A moulded head runs round the front and both sides of a bookcase in a classical room; this is the length on the right side, 300 a year. The datum is the case's front right corner at its top. The side is flat, made of a 90 mm high rail with its grain front to back, between two posts, and the wall is 360 mm behind the corner. At the corner the piece meets the front length at a right angle, and the front length will take the section chosen here. A ladder leans on that front length's upper outer edge at 15 degrees from upright and presses with up to 230 N. Screws of 3.5 × 45 mm come through the 30 mm rail from inside, 85 and 265 mm behind the corner and 47 mm below the top. The moulding may stand out 45 mm and reach 75 mm down.

One section has to look right on the side and carry a ladder at the front. I run it in teak on the spindle moulder with one profile knife: 68 mm high and 40 mm out, stepping outward in hollows and rounds. The upper outer edge is rounded to 4 mm, so that the ladder does not rest on a sharp arris.

The back is flat and 360 mm long. The front end is mitred at 45 degrees, which makes the outer edge 400 mm long. The rear end is square against the wall.

Glue along the rail is safe, because the rail's grain runs the same way and the two move together. The posts' grain is upright, so the back stays dry over them, for 30 mm at the front and 40 mm at the rear. The screws hold the piece while the glue sets. They reach 45 − 30 = 15 mm into the moulding, which is about 18 mm thick at that height. The 2.5 mm pilot holes therefore stop at 14 mm, 4 mm short of the visible face.

The part in FreeCAD (millimetres):

```python
"""Crown right.

The back lies at y = 0 and the moulding stands out toward -y. x runs toward the wall
from a point 175 mm behind the case's front corner. z = 0 is the moulding's underside,
68 mm below the case's top.
"""

import math

import FreeCAD as App
import Part
from FreeCAD import Vector

DEPTH, HEIGHT = 360, 1800  # without the mouldings
RAIL_T, RAIL_H = 30, 90  # the rail behind the moulding
BACK_T = 10
SPAN = DEPTH - 2 * RAIL_T - BACK_T  # between front and rear posts
MID_Y = RAIL_T + SPAN / 2
TOP_RAIL_Z = HEIGHT - RAIL_H / 2
CROWN_H, CROWN_OUT, NOSE_R = 68, 40, 4
CROWN = [(2, 0, 0), (10, 8, 10), (12, 8, 0), (13, 14, -8), (15, 14, 0), (16, 25, 7), (20, 34, -10), (22, 34, 0),
         (24, 39, 4), (31, 52, 14), (33, 52, 0), (CROWN_OUT, CROWN_H - NOSE_R, 14), (CROWN_OUT - NOSE_R, CROWN_H, NOSE_R), (0, CROWN_H, 0)]
RETURN_SCREWS = (-90, 90)
SCREW_RISE = 2
MOULDING_PILOT = 14  # stops 4 short of the crown's face; the screw's point cuts its own last millimetre
CROWN_SCREW_Z = TOP_RAIL_Z - SCREW_RISE - (HEIGHT - CROWN_H)
PILOT_D = 2.5

start = -MID_Y
end = DEPTH - MID_Y
blank_start = start - 2 * CROWN_OUT  # spare length for the mitre


def radius_arc(a, b, radius):
    """Minor arc from a to b in a YZ plane; a positive radius bulges to the left, seen from +x."""
    chord = b - a
    sag = abs(radius) - math.sqrt(radius**2 - (chord.Length / 2) ** 2)
    side = Vector(0, -chord.z, chord.y).normalize()
    middle = (a + b) * 0.5 + side * math.copysign(sag, radius)
    return Part.Arc(a, middle, b).toShape()


origin = Vector(blank_start, 0, 0)
edges = []
last = origin
for out, up, radius in CROWN:
    point = Vector(blank_start, -out, up)
    if radius:
        edges.append(radius_arc(last, point, radius))
    else:
        edges.append(Part.LineSegment(last, point).toShape())
    last = point
edges.append(Part.LineSegment(last, origin).toShape())
profile = Part.Face(Part.Wire(edges))
moulding = profile.extrude(Vector(end - blank_start, 0, 0))

# 45 degree mitre at the front corner
mitre = Part.Face(Part.makePolygon([
    Vector(start + CROWN_OUT, CROWN_OUT, -2 * CROWN_H),
    Vector(start - 3 * CROWN_OUT, CROWN_OUT, -2 * CROWN_H),
    Vector(start - 3 * CROWN_OUT, -3 * CROWN_OUT, -2 * CROWN_H),
    Vector(start + CROWN_OUT, CROWN_OUT, -2 * CROWN_H),
])).extrude(Vector(0, 0, 4 * CROWN_H))

# screw pilots, from the back of the moulding
pilots = [
    Part.makeCylinder(PILOT_D / 2, MOULDING_PILOT, Vector(x, 0, CROWN_SCREW_Z), Vector(0, -1, 0))
    for x in RETURN_SCREWS
]

result = moulding.cut(mitre).cut(pilots)
Part.show(result)
```
